Under the terminals of a flat coil, something has to back up four spring contacts that press down with 13 N together. That is this part. It stands on a plastic base with two screw holes at x = -22 and 22 mm, y = 0, the datum for what follows. M4 screws come up through them and reach 9.7 mm past the base. The coil lies 40 mm above the base, level with three separate rests. The contacts, with 5.5 mm tips, come down at (-31, -11), (-21, -14), (11.5, 3.5) and (16.5, -6.5), and touch the seat when no coil is there. Two locating blocks stand on top, held by M4 screws at x = -24, -13, 18.5 and 29.5, all at y = 16.5, which reach 10.5 mm down. Metal would disturb the coil's reading. Five a year.

The seat must insulate, stay flat and hold threads, with no metal under the terminals beyond its screws. White acetal does that, and at this number it is milled from a block.

Height is set at 40 mm by the neighbouring rests. In plan it is 70 x 45 mm. The outermost contact tip reaches x = -33.75, and the edge is at -35, so all four tips land on the seat.

Two M4 holes from below and four from above are tapped 13 mm deep in holes drilled 16 mm, which clears screws that reach 9.7 and 10.5 mm. With their points, upper and lower drillings together take 34 of the 40 mm, so they cannot meet.

The front edge has a round-ended notch, 19 mm wide, 11 mm in and 10 mm deep. It stays clear of all four contacts.

The model, in CadQuery:

```python
"""Nest."""

import cadquery as cq

PITCH = {3: 0.5, 4: 0.7, 5: 0.8, 6: 1, 8: 1.25}
NEST_W = 70
NEST_DEPTH = 45
NEST_H = 40
NOTCH_X, NOTCH_W, NOTCH_IN, NOTCH_DEPTH = -2.5, 19, 11, 10
NEST_SCREWS = 44
BLOCK = 22
BLOCK_X = (-18.5, 24)
BLOCK_SCREWS = 11
BLOCK_SCREW_Y = 5
BLIND_THREAD, BLIND_DRILLED = 13, 16  # M4 holes in the plastics


def spots(places, points):
    """Where the points of each place lie in plan."""
    return [(x + dx, y + dy) for x, y in places for dx, dy in points]


NEST_HOLES = [(-NEST_SCREWS / 2, 0), (NEST_SCREWS / 2, 0)]
BLOCK_HOLES = [(-BLOCK_SCREWS / 2, BLOCK_SCREW_Y), (BLOCK_SCREWS / 2, BLOCK_SCREW_Y)]
BLOCK_PLACES = [(x, (NEST_DEPTH - BLOCK) / 2) for x in BLOCK_X]


def blind_hole(d=4, depth=BLIND_THREAD, drilled=BLIND_DRILLED):
    """What a drill with a 118 degree point, and then a tap of diameter d, take out below z = 0."""
    core = round(d - PITCH[d], 1)
    return (
        cq.Workplane("XZ")
        .polyline([(0, 0), (0, -drilled - 0.3 * core), (core / 2, -drilled), (core / 2, -depth), (d / 2, -depth), (d / 2, 0)])
        .close()
        .revolve(360, (0, 0, 0), (0, 1, 0))
    )


notch = (
    cq.Workplane("XY", origin=(NOTCH_X, -NEST_DEPTH / 2, NEST_H))
    .slot2D(2 * NOTCH_IN, NOTCH_W, 90)
    .extrude(-NOTCH_DEPTH)
)

nest = cq.Workplane("XY").box(NEST_W, NEST_DEPTH, NEST_H, centered=(True, True, False)).cut(notch)
for x, y in spots(BLOCK_PLACES, BLOCK_HOLES):
    nest = nest.cut(blind_hole().translate((x, y, NEST_H)))
for x, y in NEST_HOLES:
    nest = nest.cut(blind_hole().rotate((0, 0, 0), (1, 0, 0), 180).translate((x, y, 0)))

result = nest
```
